At each corner of a robot's lift, a two-armed lever turns a shaft's rocking into an upward push and passes the motion on to the next shaft. It sits on a hexagon shaft, 28.575 mm across flats, in a space 20 mm long. Two M12 shoulder pins, one for the lifting link and one for the tie rod, stand 70 mm from the shaft's axis and 90° apart, each 45° from the same corner of the hexagon. They enter from opposite faces, and 28 mm bush flanges run against those faces. Either pin may load its arm with 4.1 kN. A dog-point M8 screw, square to a flat, must be able to fix the lever along the shaft. An M8 screw head, 48 mm out on the tie rod's arm, trips a sensor. Output is 8,000 a year.

All its work lies in one plane, so I cut it from S355 plate. At 19.05 mm it fills the space with about 1 mm to spare and gives the M12 pins a full length of thread.

The hub has a 28 mm radius, which leaves 11 mm of steel outside the hexagon's corners and nearly 14 mm of thread for the set screw. The weakest section runs through the hexagon and that screw's hole. There 4.1 kN × 70 mm gives roughly 60 MPa, far below yield.

The eyes have a 16 mm radius, so the 28 mm flanges run on a full face. A 25 mm fillet joins the arms.

The hexagon is broached to 28.65 mm after cutting, for a close fit on drawn bar. Every lever gets the sensor screw's thread, though only one in a robot uses it, so that all are alike.

The model, in build123d:

```python
"""Bell crank."""

import math
from build123d import *

ON_BASE = (Align.CENTER, Align.CENTER, Align.MIN)


def polar(radius, angle, centre=(0, 0)):
    return centre[0] + radius * math.cos(math.radians(angle)), centre[1] + radius * math.sin(math.radians(angle))


ARM = 70
ARM_T = 19.05
ARM_HUB_R = 28
ARM_EYE_R = 16
HEX_HOLE = 28.65
PIN_THREAD = 12
TRIGGER_AT = polar(48, -45)


def bore(places, diameter, start, end):
    """Cuts plain holes along z in the part being built."""
    with Locations(*[(x, y, start) for x, y in places]):
        Cylinder(diameter / 2, end - start, align=ON_BASE, mode=Mode.SUBTRACT)


SET_SCREW_ANGLE = 210  # square to a flat of the hexagon


def arms_outline(hub, eye, length, angles):
    flank = math.degrees(math.acos((hub - eye) / length))
    with BuildSketch() as outline:
        Circle(hub)
        for angle in angles:
            tip = polar(length, angle)
            Polygon(polar(hub, angle - flank), polar(eye, angle - flank, tip), polar(eye, angle + flank, tip), polar(hub, angle + flank), align=None)
            with Locations(tip):
                Circle(eye)
        if len(angles) == 2:
            fillet([v for v in outline.vertices() if abs(v.Y) < 0.01 and v.X > 0], 25)
    return outline.sketch


def hex_lever(eye, angles, thread):
    with BuildPart() as lever:
        with BuildSketch():
            add(arms_outline(ARM_HUB_R, eye, ARM, angles))
            RegularPolygon(HEX_HOLE / 2, 6, major_radius=False, mode=Mode.SUBTRACT)
        extrude(amount=ARM_T)
        bore([polar(ARM, angle) for angle in angles], thread, 0, ARM_T)
        with Locations(Plane((0, 0, ARM_T / 2), z_dir=(*polar(1, SET_SCREW_ANGLE), 0))):
            Cylinder(4, ARM_HUB_R + 1, align=ON_BASE, mode=Mode.SUBTRACT)
    return lever.part


with BuildPart() as lever:
    add(hex_lever(ARM_EYE_R, (-45, 45), PIN_THREAD))
    bore([TRIGGER_AT], 8, 0, ARM_T)

result = lever.part
```
